Every wrist joint of a robot ends in an open rim with circuit boards behind it. This piece closes the rim; three per robot, 360 a year. Datum: the joint's axis at the rim, mm.

- The rim's outline is a circle of radius 61 about the axis, joined by tangents to one of radius 48.3 centred 26.2 to the rear.
- Four M3 × 12 screws enter the rim: two at radius 53.5 from the axis, 50° to either side of the front; two at radius 41.3 from the rear centre, 50° to either side of the rear.
- A circuit board 80 across, centred on the axis, stands 8.2 above the rim, and its screws 11.2.
- Two cable plugs stand 16.2 above the rim, up to 30.5 in front of and behind the axis. From the front one a 6 mm cable bends down into the rim, up to 52 in front of the axis.
- It may rise 40 at most.
- People work beside the arm, so it has no sharp edges. It is removed for service, and its off-white colour mustn't chip.

People touch this cap, and it must keep its colour when knocked, so it is moulded in coloured ABS. Three identical caps per robot spread the cost of a simple tool over 360 a year.

The wall is 3 mm, and 2.7 in the front facet, with 1° of draft. The cap rises 30 mm at its highest. From a flat band across the top, a short facet falls to the front and a long one to the rear. Above the rear plug, where the roof is already falling, about 3 mm stay clear.

Outer roof edges are rounded to 5 mm for people's hands, and the corners inside, between roof and walls, to 2 mm so that plastic flows round them. Where the screws' bosses meet roof and walls, a knock could start a crack in a sharp corner. These corners are formed by edges of the tool's core, and the tool's drawing asks for a radius of 0.5 mm on them; the program leaves it out.

Each screw sits at the bottom of a 7 mm pocket on a 3 mm seat, which leaves 9 mm of an M3 × 12 in the rim. The wall round each pocket is 2 mm thick toward the inside, and 3 to 4 mm toward the outside, where it joins the cap's own. Four grooves, 0.8 mm deep and 70 mm long, cross the flat band.

At 85 mm, the foremost groove would run 0.8 mm into both front pockets and leave pointed corners there; at 70 mm, with round ends, the grooves stay 3 mm from the pockets. Their edges are rounded to 0.5 mm, and so is the cap's lower edge, which stands 0.5 mm out over the rim at the rear, where a finger would catch it.

The pockets' mouths need the same 0.5 mm, but they run across the roof's bends and rounded edges, and the program leaves them sharp. In the tool they are the feet of four pins, and its drawing asks for the radius there.

The part in FreeCAD (millimetres):

```python
"""Wrist cap. z runs along the joint's axis, with the rim at z = 152, and x points to the front."""

import math
import FreeCAD as App
import Part
from FreeCAD import Vector

CLEARANCE = {3: 3.4, 4: 4.5, 5: 5.5, 6: 6.6, 8: 9.0, 10: 11.0, 12: 13.5}

barrel = 122
bulge = 14
height = 152
cap = 12
roof = 18
wall = 4.5
screw = 3

EGG = 0.8  # radius of the bulge, as a part of the barrel's
RIBS, RIB = 4, (1.5, 0.8)  # grooves in a faceted cap's band: width, depth
CAP_WALL, CAP_SEAT, CAP_BOSS, CAP_DRAFT = 3, 3, 2, 1
CAP_EDGE, CAP_COVE = 5, 2  # radius of a faceted cap's edge; and, in every cap, of the corners inside
CAP_BREAK = 0.5  # radius of the grooves' edges and the lower one; the tool's drawing asks it of the pockets' mouths and the bosses' corners too, which are sharp here

Z = Vector(0, 0, 1)
draft = math.tan(math.radians(CAP_DRAFT))
big, small = barrel / 2, EGG * barrel / 2
centre = small - big - bulge
cap_inset = wall + screw / 2 + 1.5
pocket_size = 2 * cap_inset - 8


def outline(front, front_radius, back, back_radius, z):
    """Two arcs about points on the x axis, joined by their tangents."""
    turn = math.acos((front_radius - back_radius) / (back - front))
    c, s = math.cos(turn), math.sin(turn)
    a = Vector(front + front_radius * c, front_radius * s, z)
    b = Vector(back + back_radius * c, back_radius * s, z)
    angle = math.degrees(turn)
    return Part.Wire([
        Part.makeCircle(front_radius, Vector(front, 0, z), Z, -angle, angle),
        Part.makeLine(a, b),
        Part.makeCircle(back_radius, Vector(back, 0, z), Z, angle, 360 - angle),
        Part.makeLine(Vector(b.x, -b.y, z), Vector(a.x, -a.y, z)),
    ])


def egg(inset=0, z=0):
    """Outline of a barrel with its bulge."""
    return outline(0, big - inset, centre, small - inset, z)


def cap_screws(z):
    """Four places over the housing's rim, each with its x outward."""
    places = []
    for x, radius, angles in ((0, big, (-50, 50)), (centre, small, (-130, 130))):
        for a in angles:
            places.append(App.Placement(Vector(x, 0, 0), App.Rotation(Z, a))
                          * App.Placement(Vector(radius - cap_inset, 0, z), App.Rotation()))
    return places


def roof_edges(lid, above):
    """Where a lid's roof meets its walls."""
    # the creases between the roof's facets run straight along y
    return [e for e in lid.Edges if e.BoundBox.ZMin > above and e.BoundBox.XLength > 0.1]


def faceted_lid(inset):
    r, eave = barrel / 2, height + cap - inset
    bottom, length = height - inset, cap + roof + inset
    body = Part.makeLoft([egg(inset, bottom), egg(inset + length * draft, bottom + length)], True, True)
    points = [(r + 1, height - 9), (r + 1, eave + roof * 0.3), (r * 0.6, eave + roof), (r * 0.1, eave + roof),
              (-r - bulge - 1, eave), (-r - bulge - 1, height - 9)]
    profile = Part.makePolygon([Vector(x, -barrel, z) for x, z in points + points[:1]])
    lid = body.common(Part.Face(profile).extrude(Vector(0, 2 * barrel, 0))).removeSplitter()
    return lid.makeFillet(CAP_COVE if inset else CAP_EDGE, roof_edges(lid, height + 1))


def cap_room():
    """The inside of a cap, with a boss round each screw's pocket"""
    room, r = faceted_lid(CAP_WALL), pocket_size / 2 + CAP_BOSS
    length = cap + roof
    wide = r + length * draft
    boss = Part.makeLoft([outline(2 * r, r, 0, r, 0), outline(2 * r, wide, 0, wide, length)], True, True)
    for place in cap_screws(height):
        room = room.cut(boss.transformed(place.toMatrix()))
    return room


r, top = barrel / 2, height + cap + roof
outside, room = faceted_lid(0), cap_room()
part = outside.makeFillet(CAP_BREAK, [e for e in outside.Edges if e.CenterOfMass.z < height + 0.01])
part = part.cut(room)

for place in cap_screws(height + CAP_SEAT):
    depth = cap + roof
    part = part.cut(Part.makeCone(pocket_size / 2, pocket_size / 2 + depth * draft, depth, place.Base))
    part = part.cut(Part.makeCylinder(CLEARANCE[screw] / 2, CAP_SEAT, place.Base - Vector(0, 0, CAP_SEAT)))

end = (r * 1.15 - RIB[0]) / 2  # ends short of the front pockets
rib = Part.Face(outline(end, RIB[0] / 2, -end, RIB[0] / 2, top - RIB[1])).extrude(Vector(0, 0, 2 * RIB[1]))
for k in range(RIBS):
    place = App.Placement(Vector(r * (0.1 + 0.5 * (k + 1) / (RIBS + 1)), 0, 0), App.Rotation(Z, 90))
    part = part.cut(rib.transformed(place.toMatrix()))
part = part.removeSplitter()

band = max(part.Faces, key=lambda f: f.CenterOfMass.z)
grooves = [w for w in band.Wires if not w.isSame(band.OuterWire)]  # in the flat band
part = part.makeFillet(CAP_BREAK, [e for groove in grooves for e in groove.Edges])

result = part
Part.show(result)
```
